- Fixed in a mower's nose, it guides the two rods on which the sprung bumper slides 8 mm.
- Datum: z from the rods' axes, x from the middle, y back from the front pair of chassis bosses.
- Rods: 8 mm, at x = ±20, each in two linear ball bushes 8 x 15 x 24 rated 274 N. The bushes' outer ends are at y = -35 and 33, where the bumper's buffers and stops meet them.
- Bosses: tops at z = -1.5, at (±34, 0) and (±34, 28), for 3.5 mm screws.
- Chassis lugs, 7 mm wide at x = ±34, face forward at y = 32.5, up to z = 1.5.
- Springs: 23 mm outside, 20.2 inside, round the rods' axes, ending at y = -17, up to 10 N each.
- Ahead of y = -6 it lies in an oval opening 78 x 27, through which all of it comes in from the front, on the rods.
- Midway between the rods, the bumper's magnet arm slides beneath it, up to z = -2.5. From y = 29 to 35 a plug 10 mm wide reaches up to z = -0.1; it is put in from above.
- A corner blow turns each rod with an estimated 8 N m.
- The rods have 0.04 mm of room in the bushes. Their bores in the bumper have a position zone of 0.05.
- 10,000 a year.

Four bushes must line up within hundredths of a millimetre, and the part must take blows. Two tubes joined by a plate, moulded in glass-filled nylon, give the stiffness. The mould can't give the accuracy, so the four seats are cored small and reamed in one jig, within a position zone of 0.05. For four pressed bushes that zone is too wide: it lets the two lines of seats stand 0.05 mm too near or too far apart, and the rods' bores add as much, while the rods' room takes up only 0.04 of these 0.10. A zone of 0.02 would still leave 0.07, and it wouldn't last, since the 40 mm of nylon between the rods grow by about 0.03 mm in 25 °C, and further in damp. So only the tube at x = 20 has press seats, of 14.92 mm. The other tube's two seats are reamed to 15.3 mm, and their bushes are set in epoxy, flush with the tube's ends, with the bumper's own rods in place. There they can shift by 0.15 mm, which takes up the 0.10 and leaves the rods' room for heat and damp. A tilted rod strays further behind its bore, so the bumper's designer is asked to hold the rods' rear ends within a zone of 0.08. With the seats' 0.05 that makes 0.13, still under 0.15. Whether that room is enough must be tried on the first parts, hot, cold and damp. The epoxy goes round the bushes clear of their ends, and hardens before the springs go on, since these would push the carrier back over its rear bush. Each carrier then stays with its bumper.

The tubes are 68 mm long, with a bush at each end. The bushes' middles are then 44 mm apart, and 8 N m loads each with 8,000 / 44 = 182 N, under its 274. The tube wall is 2.3 mm round the press seats and 2.15 mm round the other two. Between the seats the bore narrows and leaves a shoulder for each bush.

The springs slip over the tubes' front ends and rest on collars. The 3 mm plate ends 0.2 mm ahead of the chassis lugs, so a hard blow goes into them and not only into the four screws.

The model, in FreeCAD:

```python
"""Bumper carrier. Two tubes for the ball bushes, on a plate; its origin is level with their axes, midway between them and 250 mm behind the front pair of chassis bosses."""

import math
import FreeCAD as App
import Part
from FreeCAD import Vector

PIN_DRAFT = math.tan(math.radians(0.6))
DRILL_POINT = math.tan(math.radians(118 / 2))
ROOT = 1
GUIDE_X = 20
BUMPER_TRAVEL = 8
GUIDE_BOSS = -298
BALL_BUSH_D = 15
BALL_BUSH_LONG = 24
BALL_BUSH_SEAT, BALL_BUSH_LEAD = 14.92, 0.6  # its reamed press seat, and the lead-in
EPOXY_SEAT = 15.3  # reamed seat in the tube at -GUIDE_X, whose bushes are set in epoxy on the bumper's own rods
CARRIER_LONG, CARRIER_TUBE_R = 68, 9.8
BUFFER_THICK = 5
SPRING_SEAT = -267
CARRIER_FRONT = GUIDE_BOSS + BUFFER_THICK + BUMPER_TRAVEL
CARRIER_REAR = CARRIER_FRONT + CARRIER_LONG
CARRIER_SCREWS, CARRIER_THICK, CARRIER_EDGE = [(34, -250), (34, -222)], 3, 4.3
BUMPER_SPRING = (1.4, 23, 7, 46)


def both(*spots):
    """Each spot, and its twin on the other side."""
    return [(side * x, *rest) for x, *rest in spots for side in (1, -1)]


def walls(corners, bottom, top):
    """The solid that rises through a plan's rounded corners, given for its right half."""
    points = [Vector(x, y, bottom) for x, y, _ in corners]
    points += [Vector(-p.x, p.y, p.z) for p in reversed(points)]
    solid = Part.Face(Part.makePolygon(points + points[:1])).extrude(Vector(0, 0, top - bottom))
    for x, y, radius in corners:
        uprights = [e for e in solid.Edges if math.hypot(abs(e.CenterOfMass.x) - x, e.CenterOfMass.y - y) < 0.01]
        solid = solid.makeFillet(radius, uprights)
    return solid


def tube(x, *points):
    """A section (radius, y) revolved about the axis along Y at x."""
    section = [Vector(x + radius, y, 0) for radius, y in points]
    face = Part.Face(Part.makePolygon(section + section[:1]))
    return face.revolve(Vector(x, 0, 0), Vector(0, 1, 0), 360)


def post(x, d, root, tip, draft=PIN_DRAFT):
    """A drafted core pin along Y at x, d across at its tip."""
    long = abs(tip - root)
    base, way = Vector(x, root, 0), Vector(0, tip - root, 0)
    if draft:
        return Part.makeCone(d / 2 + long * draft, d / 2, long, base, way)
    return Part.makeCylinder(d / 2, long, base, way)


(wing, first), (_, last) = CARRIER_SCREWS
edge, rear, r, seat = wing + CARRIER_EDGE, last + CARRIER_EDGE, CARRIER_TUBE_R, BUMPER_SPRING[1] / 2 + 0.3
corners = [(GUIDE_X + seat - 1, SPRING_SEAT + 1.5, 2), (edge, first - 6, 8), (edge, rear, 1), (GUIDE_X, rear, 1), (GUIDE_X, last - 4, 1)]
carrier = walls(corners, -CARRIER_THICK / 2, CARRIER_THICK / 2)
section = [
    (0, CARRIER_FRONT),
    (r - 0.8, CARRIER_FRONT),
    (r, CARRIER_FRONT + 1.5),
    (r, SPRING_SEAT),
    (seat, SPRING_SEAT),
    (seat, SPRING_SEAT + 2.2),
    (r, SPRING_SEAT + 3),
    (r, CARRIER_REAR),
    (0, CARRIER_REAR),
]
carrier = carrier.fuse([tube(x, *section) for x in (GUIDE_X, -GUIDE_X)]).removeSplitter()

# the roots where the tubes meet the plate, above and below
roots = [
    e for e in carrier.Edges
    if e.BoundBox.YLength > CARRIER_LONG / 3
    and abs(e.CenterOfMass.x) < GUIDE_X + r
    and abs(e.CenterOfMass.z) <= CARRIER_THICK
]
carrier = carrier.makeFillet(ROOT, roots)

for x, bore in ((GUIDE_X, BALL_BUSH_SEAT), (-GUIDE_X, EPOXY_SEAT)):
    for mouth, way in ((CARRIER_FRONT, 1), (CARRIER_REAR, -1)):  # a reamed seat at each end, with a lead-in, and the drill's cone for a shoulder
        floor = mouth + way * BALL_BUSH_LONG
        carrier = carrier.cut(post(x, bore, mouth, floor, 0))
        carrier = carrier.cut(post(x, bore, mouth, mouth + way * BALL_BUSH_LEAD, 0.6))
        carrier = carrier.cut(post(x, bore - 2 * DRILL_POINT, floor, floor + way, DRILL_POINT))
        carrier = carrier.cut(post(x, BALL_BUSH_D - 2.4, mouth, mouth + way * CARRIER_LONG / 2))
for x, y in both(*CARRIER_SCREWS):
    carrier = carrier.cut(Part.makeCylinder(1.9, 10, Vector(x, y, -5)))

result = carrier.removeSplitter()
Part.show(result)
```
